Datum: the joint face on the motor housing, on the shaft's axis; z runs rearward, angles from horizontal.

- Job: closes the rear of a servo motor, holds its rear bearing and carries the encoder and the encoder's cover.
- Housing: bore 99 mm; end face a cross 108 mm over arms 70 mm wide, round a tube 107 mm outside; M5 threads on a 112 mm circle at 60, 150, 240 and 330 degrees.
- Bearing: 40 mm outside, z −12 to 0, free to slide. A wave washer behind it needs 1.9 mm and pushes with 70 N.
- Shaft: 17 mm, passing through to the encoder.
- Encoder: its spring plate lies on z = 10, with M3 screws 29.5 mm either side of the axis.
- Encoder cover: bore 79 mm, joint face at z = 10, M4 screws on a 99 mm circle at 45 degrees and every 90.
- Load: 250 N across the bearing.
- Both outer joints must keep out water jets.
- 20,000 a year.

The shield must hold a bearing true to the housing and seal on both sides. I die cast it in A380 and turn only the fits. The bearing seat and the 99 mm spigot are cut in one chucking, so they share an axis. The seat is 40.02 mm, which lets the outer ring slide under the washer's 70 N.

Both spigots are 6 mm long. Each has a groove that leaves 1.15 mm for a 1.5 mm O-ring cord, a squeeze of 23%. The web is 5 mm thick, enough thread for the encoder's M3 screws, and the hub's wall is 4 mm. Both are ample for 250 N.

The four arms are 10 mm thick for the screws, so I pocket them from the rear down to 4 mm to avoid heavy lumps in the casting. The pockets' mouths are cast with a bevel, so that facing leaves no sharp edge; only the four small round ones have none, and are deburred after facing. The cover's M4 threads are blind, 6.5 mm deep.

The part in build123d (millimetres):

```python
"""Rear shield."""

import functools
import math
from build123d import *

FLANGE = 110
TIE_CIRCLE = 112
TIE_ANGLE = 60
TIE_HOLE = 5.5
STOCK = 0.5  # on cast faces that are machined
EDGE_BREAK = 0.3  # on the turned faces: cut round their rims, cast round the larger pockets
REAR_BEARING, WAVE_H = (17, 40, 12), 1.9  # 6203 against a wave washer
SPIGOT_H = 6
SPIGOT_PLAY = 0.02
GROOVE_DEPTH = 1.15
GROOVE_W = 2.15
GROOVE_AT = 1.8
REAR_SPIGOT = 99
COVER_SPIGOT = 79
POCKET_EDGE = FLANGE / 2 - 2.5
POCKET_FLOOR = 4
BLOCK = 70
TUBE_R = 53.5
REAR_T, REAR_WEB, REAR_HOLE = 10, 5, 28
COVER_CIRCLE = 99
WING_R = 29.5


def polar(r, angle):
    return r * math.cos(math.radians(angle)), r * math.sin(math.radians(angle))


TIES = [polar(TIE_CIRCLE / 2, TIE_ANGLE + 90 * k) for k in range(4)]
COVER_SCREWS = [polar(COVER_CIRCLE / 2, 45 + 90 * k) for k in range(4)]


def outline(points, plane=Plane.XY):
    """A face through (x, y) corners; a third number rounds that corner."""
    area = sum(a[0] * b[1] - b[0] * a[1] for a, b in zip(points, [*points[1:], points[0]]))
    face = Face(Wire.make_polygon([p[:2] for p in (points if area > 0 else points[::-1])]))
    for x, y, r in (p for p in points if len(p) > 2):
        face = face.fillet_2d(r, [face.vertices().sort_by_distance((x, y, 0))[0]])
    return plane * face


def section(points):
    """Half the section of a round piece, as (r, z) corners."""
    return outline(points, Plane.XZ)


def post(at, d, z0, z1, draft=0.0):
    """A round boss or core pin from z0 to z1, d across at z1 and wider towards z0."""
    plane = Plane((*at, z0), z_dir=(0, 0, math.copysign(1, z1 - z0)))
    grow = abs(z1 - z0) * math.tan(math.radians(draft))
    return Solid.make_cone(d / 2 + grow, d / 2, abs(z1 - z0), plane) if draft else Solid.make_cylinder(d / 2, abs(z1 - z0), plane)


def drilled(at, way, d, depth, tap=0, tap_depth=0):
    """A drilled hole with its 140 degree point; a thread is plain, at its major diameter."""
    mouth = [(tap / 2, 0), (tap / 2, tap_depth), (d / 2, tap_depth)] if tap else [(d / 2, 0)]
    hole = Solid.revolve(section([(0, 0), *mouth, (d / 2, depth), (0, depth + d / 2 / math.tan(math.radians(70)))]), 360, Axis.Z)
    return Plane(at, z_dir=way) * hole


def spigot(d, root, way):
    """Corners of a spigot with its O-ring groove and lead-in, from the shoulder to the end."""
    r = (d - SPIGOT_PLAY) / 2
    rows = [(r, 0), (r, GROOVE_AT), (d / 2 - GROOVE_DEPTH, GROOVE_AT), (d / 2 - GROOVE_DEPTH, GROOVE_AT + GROOVE_W), (r, GROOVE_AT + GROOVE_W), (r, SPIGOT_H - 0.5), (r - 0.5, SPIGOT_H)]
    return [(a, root + way * b) for a, b in rows]


def face_edge(part, z):
    """The outer edge of the piece's widest flat face at the height z."""
    level = [face for face in part.faces().filter_by(Plane.XY) if abs(face.center().Z - z) < 0.01]
    return max((face.outer_wire() for face in level), key=lambda wire: wire.length)


def shield_pocket(r, first, last, corner):
    """The floor of a pocket between the circle r, from one angle to the other, the side of an end shield, and a corner."""
    arc = [polar(r, last + (first - last) * k / 3) for k in range(4)]
    return outline([(POCKET_EDGE, arc[-1][1], 0.6), (POCKET_EDGE, corner[1], 1), (*corner, 0.8), *[(*p, 12) for p in arc[:-1]], (*arc[-1], 0.6)])


def pocket_mouths(shield, z):
    """The edges at the height z of the pockets just cut, less the round ones. They are cast with a bevel, so that facing leaves no sharp edge."""
    return [edge for edge in shield.edges(Select.LAST) if abs(edge.center().Z - z) < 0.01 and not edge.is_closed]


@functools.cache
def rear_shield_casting():
    back, nose = REAR_T + STOCK, -REAR_BEARING[2] - 1 - STOCK
    with BuildPart() as shield:
        with BuildSketch(Plane.XY.offset(-STOCK)) as plate:
            RectangleRounded(FLANGE, BLOCK + 1, 2)
            RectangleRounded(BLOCK + 1, FLANGE, 2)
            Circle(TUBE_R + 0.5)
            fillet([v for v in plate.vertices() if abs(math.hypot(v.X, v.Y) - TUBE_R - 0.5) < 0.01], 1.5)
        extrude(amount=back + STOCK, taper=1.5)
        Cylinder(REAR_SPIGOT / 2 - 2, 4 * REAR_T, mode=Mode.SUBTRACT)
        revolve(section([
            (13.6, WAVE_H - STOCK), (19.1, WAVE_H - STOCK, 0.8), (19.7, nose), (24, nose), (24.8, REAR_WEB, 2), (45, REAR_WEB, 1.5), (45.6, -SPIGOT_H - STOCK), (49.9, -SPIGOT_H - STOCK),
            (50.1, -STOCK), (50.1, back), (40.1, back, 0.8), (39.9, back + SPIGOT_H), (35.9, back + SPIGOT_H), (35.5, back, 0.8), (22, back), (21.7, REAR_WEB + 1, 1), (13.9, REAR_WEB + 1)]), Axis.Z)
        add([post(at, TIE_HOLE - 1.5, back, -STOCK, 2.7) for at in TIES], mode=Mode.SUBTRACT)
        with BuildSketch(Plane.XY.offset(POCKET_FLOOR)):
            with PolarLocations(0, len(TIES)):
                add(shield_pocket(48, -26, 22, (39.5, 32.5)))
                with Locations((41, -29.8)):
                    Circle(1.8)
        extrude(amount=back - POCKET_FLOOR, taper=-3, mode=Mode.SUBTRACT)  # pockets in the back of the four blocks
        chamfer(pocket_mouths(shield, back), STOCK + EDGE_BREAK)
    return shield.part


REAR_BORE = [(REAR_BEARING[1] / 2 + 0.4, -REAR_BEARING[2] - 1), (REAR_BEARING[1] / 2 + 0.01, -REAR_BEARING[2]), (REAR_BEARING[1] / 2 + 0.01, WAVE_H), (REAR_HOLE / 2 + 0.3, WAVE_H), (REAR_HOLE / 2 + 0.3, REAR_WEB + 1.5)]
WING_SCREWS, COVER_TAP, WING_SEAT = [(-WING_R, 0), (WING_R, 0)], 6.5, 34.5

with BuildPart() as shield:
    add(rear_shield_casting())
    revolve(section([(80, 0), *spigot(REAR_SPIGOT, 0, -1), (35, -SPIGOT_H), (35, REAR_BORE[0][1]), *REAR_BORE, (0, REAR_BORE[-1][1]), (0, -20), (80, -20)]), Axis.Z, mode=Mode.SUBTRACT)
    revolve(section([(80, REAR_T), *spigot(COVER_SPIGOT, REAR_T, 1), (WING_SEAT + 1.7, REAR_T + SPIGOT_H), (WING_SEAT + 1.7, REAR_T), (0, REAR_T), (0, 20), (80, 20)]), Axis.Z, mode=Mode.SUBTRACT)
    for z in (0, REAR_T):
        chamfer(face_edge(shield.part, z).edges(), EDGE_BREAK)
    add([post(at, TIE_HOLE, 0, REAR_T) for at in TIES] + [post(at, 3, 0, REAR_T) for at in WING_SCREWS], mode=Mode.SUBTRACT)
    add([drilled((*at, REAR_T), (0, 0, -1), 3.3, COVER_TAP + 1.3, 4, COVER_TAP) for at in COVER_SCREWS], mode=Mode.SUBTRACT)

result = shield.part
```
